- Fixed half of a direct-drive gimbal motor. Datum: its mounting face; plus is towards the rotor.
- Arm: bore 17.1 mm, three 2.2 mm holes on a 10.8 mm radius.
- Bearings 4 x 9 x 4: one from -0.5 to 3.5, one from 5.8 to 9.8. A spring pushes the rear one forwards, the rotor pushes the front one back.
- Stator: 22 mm outside, bore 11, stack from 4 to 9; windings stand 0.9 mm out of it, within 17.8 mm. Three thin wires lead back.
- Rotor: 26.6 mm outside, rim at 4.3. An arc groove in its roof, 4.9 mm in radius, 1.5 wide, from 10.3 to 11.6, spans 289° between end centres. The turn must stop after 265°.
- Circuit board: front face at -5.8, two screws on a 6.8 mm radius.
- Behind the rear bearing a clip of 8.2 mm turns.
- Load: 4.8 N across the axis at 41; 45 mN m.
- 4,500 a year.

Everything here is concentric, and the bearings need true seats, so the base is turned from 6061-T6 bar, from both ends. A mill then adds what is not round.

A flange, 26.6 mm across and 4 mm thick, matches the rotor and leaves a 0.3 mm gap to its rim. It holds the three M2 threads for the arm. Behind it a 17 mm spigot centres the base and carries the board on its end, with two more M2 threads.

The bearings press into 8.99 mm seats against a shoulder between them. The load gives the front one about 4.8 x 39.5 / 6.3 = 30 N, which is little. The stator is bonded on the tube round them, 10.96 mm outside. A recess in the flange, 1.2 mm deep, takes its windings, and a 1.6 mm hole their wires.

The stop costs no extra piece: the tube's end is milled away to 9.8 mm except for a lug of 24° of arc, since 289 - 24 = 265°. It enters the groove by 1 mm. A 10 mm well behind gives the clip room.

CAD program (CadQuery, mm):

```python
"""Motor base."""

import math
import cadquery as cq

JOINT_D = 26.6
BAND = 4
SPIGOT_D, SPIGOT_L, WELL_D = 17, 5.8, 10
TUBE_D, TUBE_END = 11, 9.8
STOP_R, STOP_SLOT, LUG_END, LUG_ARC = 4.9, 1.5, 11.3, 24  # a lug on the base runs in an arc groove in the bell's roof
BEARING = (4, 9, 4)  # 684
BEARING_Z = (-0.5, TUBE_END - BEARING[2])
COIL_D, COIL_FLOOR = 18.4, 2.8
CASE_SCREW_R = 10.8
BOARD_SCREW_R = 6.8
PHASE_R = 7
BOND = 0.04  # play in a bonded seat


def sin(angle):
    return math.sin(math.radians(angle))


def cos(angle):
    return math.cos(math.radians(angle))


def circle_of(radius, angles):
    return [(radius * cos(a), radius * sin(a)) for a in angles]


def turn(corners):
    """Revolves a half section (radius, z) about Z."""
    return cq.Workplane("XZ").polyline(corners).close().revolve(360, (0, 0, 0), (0, 1, 0))


def bore(points, z, d, depth):
    return cq.Workplane("XY", origin=(0, 0, z)).pushPoints(points).circle(d / 2).extrude(depth)


CASE_HOLES = circle_of(CASE_SCREW_R, (0, 120, 240))
BOARD_HOLES = circle_of(BOARD_SCREW_R, (90, 270))
STATOR_SEAT, BEARING_SEAT, SHOULDER_D = TUBE_D - BOND, BEARING[1] - 0.01, BEARING[1] - 1.2
BASE_REAR = [(SPIGOT_D / 2 - 0.3, -SPIGOT_L), (SPIGOT_D / 2, 0.3 - SPIGOT_L), (SPIGOT_D / 2, 0), (JOINT_D / 2, 0), (JOINT_D / 2, BAND)]
REAR_SEAT = [(WELL_D / 2, -SPIGOT_L), (WELL_D / 2, BEARING_Z[0] - 0.5), (BEARING_SEAT / 2, BEARING_Z[0]), (BEARING_SEAT / 2, BEARING_Z[0] + BEARING[2]), (SHOULDER_D / 2, BEARING_Z[0] + BEARING[2])]
FRONT_SEAT = [(BEARING_SEAT / 2 + 0.2, LUG_END), (BEARING_SEAT / 2 + 0.2, TUBE_END), (BEARING_SEAT / 2, TUBE_END - 0.5), (BEARING_SEAT / 2, BEARING_Z[1]), (SHOULDER_D / 2, BEARING_Z[1])]
PHASE_HOLE = 1.6


def stop_arc(z, start, end):
    """An arc slot on the stop's radius; the lug has the same round ends as its groove."""
    r = STOP_SLOT / 2
    outer = circle_of(STOP_R + r, (start, (start + end) / 2, end))
    inner = circle_of(STOP_R - r, (start, (start + end) / 2, end))
    start_tip = (STOP_R * cos(start) + r * sin(start), STOP_R * sin(start) - r * cos(start))
    end_tip = (STOP_R * cos(end) - r * sin(end), STOP_R * sin(end) + r * cos(end))
    return (
        cq.Workplane("XY", origin=(0, 0, z))
        .moveTo(*outer[0])
        .threePointArc(outer[1], outer[2])
        .threePointArc(end_tip, inner[2])
        .threePointArc(inner[1], inner[0])
        .threePointArc(start_tip, outer[0])
        .close()
    )


base = turn([*BASE_REAR, (COIL_D / 2, BAND), (COIL_D / 2, COIL_FLOOR), (STATOR_SEAT / 2, COIL_FLOOR), (STATOR_SEAT / 2, LUG_END), *FRONT_SEAT, *REAR_SEAT[::-1]])

# of the tube's end only the stop's lug is left
tube_end = (
    cq.Workplane("XY", origin=(0, 0, TUBE_END))
    .circle(TUBE_D)
    .extrude(LUG_END - TUBE_END)
    .cut(stop_arc(TUBE_END, -LUG_ARC / 2, LUG_ARC / 2).extrude(LUG_END - TUBE_END))
)

result = (
    base.cut(tube_end)
    .cut(bore(CASE_HOLES, 0, 2, BAND))  # M2
    .cut(bore(BOARD_HOLES, -SPIGOT_L, 2, SPIGOT_L + COIL_FLOOR))  # M2
    .cut(bore([(-PHASE_R, 0)], -SPIGOT_L, PHASE_HOLE, SPIGOT_L + COIL_FLOOR))  # for the phase wires
)
```
